This mount holds the motor that tilts a robot's wrist. It lies in a shallow recess in the forearm's side, across the well in which the motor hangs.

From the motor's axis at mid-travel, with x along the belt, the well is open to x ±34 and y ±32. The recess is 8 mm deep and ±33 wide. Behind the motor it narrows, with 9 mm corners, from x -25 to ±22 at x -45, and it ends at x -53.6. The floor has M5 threads at x ±42, y ±12.

The motor must shift by 1.5 mm or more either way in x to tension the belt, which pulls with up to 100 N. Its flange lies against the mount's inner face: 6 mm thick, 50 mm pilot, four M4 × 10 screws on a 70 circle at 45°, driven from the motor's side. A cover keeps the recess dry. Make 2,000 a year.

The well leaves a floor only beyond x ±34, so the plate must bridge it lengthwise and be clamped at its two ends. The recess tapers behind the motor, so the ends taper too: the outline runs with 7 mm corners round the four motor screws and the four clamping slots. It is 102 mm long and 62 wide, which leaves 2 mm or more to the recess's walls for the shift. Being alike at both ends, it can't be fitted the wrong way round.

The slots are 5.5 mm wide and give 2 mm of travel either way, straight along the belt.

I use S235, 6 mm thick, so the plate lies below the recess's edge and carries the M4 threads itself; the motor's screws enter them by 4 mm. A hole of 50.3 mm takes the pilot. Laser cutting suits the outline and needs no die, and zinc plating keeps the threads clean.

The model, in CadQuery:

```python
"""J5 motor plate."""

import cadquery as cq

CLEARANCE = {3: 3.4, 4: 4.5, 5: 5.5, 6: 6.6, 8: 9, 10: 11, 12: 13.5, 14: 15.5, 16: 18}

# AC servomotor
MOTOR_PILOT = 50
MOTOR_CIRCLE = 70
MOTOR_M = 4

MOTOR_SHEET, TAKE_UP = 6, 2  # a motor plate slides so far either way, to tension its belt

PLATE_SCREW_M = 5
J5_PLATE = [(side * u, side * v) for side in (1, -1) for u, v in ((24, -24), (44, -12), (44, 12), (24, 24))]
J5_PLATE_CORNER = 7

plate = (
    cq.Workplane("XY")
    .polyline(J5_PLATE)
    .close()
    .offset2D(J5_PLATE_CORNER, "arc")
    .extrude(MOTOR_SHEET)
)

# motor pilot
plate = plate.faces(">Z").workplane(origin=(0, 0, 0)).hole(MOTOR_PILOT + 2 * 0.15)

# slots for the plate screws
plate = (
    plate.faces(">Z")
    .workplane(origin=(0, 0, 0))
    .rarray(84, 24, 2, 2)
    .slot2D(2 * TAKE_UP + CLEARANCE[PLATE_SCREW_M], CLEARANCE[PLATE_SCREW_M])
    .cutThruAll()
)

# motor screws
plate = (
    plate.faces(">Z")
    .workplane(origin=(0, 0, 0))
    .polarArray(MOTOR_CIRCLE / 2, 45, 360, 4)
    .hole(MOTOR_M)
)

result = plate
```
